A hard plastic brush guard under a robot vacuum cleaner needs something soft at its two rear corners, so that these rub on door sills without scratching them.
- Each corner offers a flat land 8.6 mm above the floor.
- A rubber strip runs along the land's front; from its rear edge to the guard's own edge are 7.8 mm.
- Floor clearance under the pad: at least 7 mm.
- Dust, damp mopped floors and occasional cleaning with water.
- It must stay on for the product's life, and one shape must serve both corners.
- 200,000 a year.

A plain flat piece does this job, so there is no reason for a mould. The pad is cut from 1 mm EPDM sheet on a steel-rule die and glued on. EPDM stands water and household cleaners.

With 1 mm of thickness it hangs at 7.6 mm above the floor: lower than the hard corner, so it touches first, and still above the 7 mm limit.

It is 6.5 mm deep where 7.8 mm are free, which leaves room for placing it by hand between strip and edge. The other side is 6 mm. Corners rounded by 1 mm don't catch and peel as sharp ones would. The shape is symmetrical, so it fits left and right either way round.

CAD program (build123d, mm):

```python
"""Guard pad."""

import math
from build123d import *

DRAFT = 0.6


def closed(corners):
    """A wire from corners given as (start, middle, end) of their arcs; a sharp corner has no middle."""
    edges = []
    for (a, middle, b), (following, _, _) in zip(corners, corners[1:] + corners[:1]):
        edges += [Edge.make_three_point_arc(a, middle, b)] if middle else []
        edges += [Edge.make_line(b, following)] if (b - following).length > 1e-6 else []
    return Wire(edges)


def polygon(*points, r=0):
    """Corners (x, y) or (x, y, radius)."""
    if sum(a[0] * b[1] - a[1] * b[0] for a, b in zip(points, points[1:] + points[:1])) < 0:
        points = points[::-1]

    def outline(grow=0):
        corners = []
        for a, b, c in zip(points[-1:] + points, points, points[1:] + points[:1]):
            u, v = (Vector(*b[:2]) - Vector(*a[:2])).normalized(), (Vector(*c[:2]) - Vector(*b[:2])).normalized()
            out, way = Vector(u.Y + v.Y, -u.X - v.X) / (1 + u.dot(v)), math.copysign(1, u.cross(v).Z)
            at, radius = Vector(*b[:2]) + out * grow, b[2] if len(b) > 2 else r
            radius = max(radius + way * grow, 0.2) if radius else 0
            leg, centre = radius * abs(u.cross(v).Z) / (1 + u.dot(v)), at - out * way * radius
            corners.append((at - u * leg, centre + out.normalized() * way * radius if radius else None, at + v * leg))
        return closed(corners)
    return outline


def rect(xs, ys, r=0):
    return polygon((xs[0], ys[0]), (xs[1], ys[0]), (xs[1], ys[1]), (xs[0], ys[1]), r=r)


def centred(w, h, at=(0, 0), r=0):
    return rect((at[0] - w / 2, at[0] + w / 2), (at[1] - h / 2, at[1] + h / 2), r)


def prism(outline, z0, z1, grow=0, draft=DRAFT, on=Plane.XY, crown=0):
    """The outline at z0, run to z1 and narrowing by the draft; a negative draft widens it. Crown is the radius of its edge at z1."""
    if crown:
        solid = prism(outline, z0, z1, grow, draft, on)
        return solid.fillet(crown, solid.edges().group_by(Axis(on.origin, on.z_dir * (z1 - z0)))[-1])
    start = on.offset(z0).from_local_coords(outline(grow))
    if not draft:
        return Solid.extrude(Face(start), on.z_dir * (z1 - z0))
    return Solid.make_loft([start, on.offset(z1).from_local_coords(outline(grow - abs(z1 - z0) * math.tan(math.radians(draft))))], ruled=True)


def pad(outlines, *args, mode=Mode.ADD, **words):
    """Adds one prism, or one for each outline of a list, to the part being built."""
    add([prism(o, *args, **words) for o in (outlines if isinstance(outlines, list) else [outlines])], mode=mode)


def pocket(outlines, *args, **words):
    pad(outlines, *args, mode=Mode.SUBTRACT, **words)


outline = centred(6, 6.5, r=1)
thick = 1
hole = None

with BuildPart() as part:
    pad(outline, 0, thick, draft=0)
    if hole:
        pocket(hole, 0, thick, draft=0)

result = part.part
```
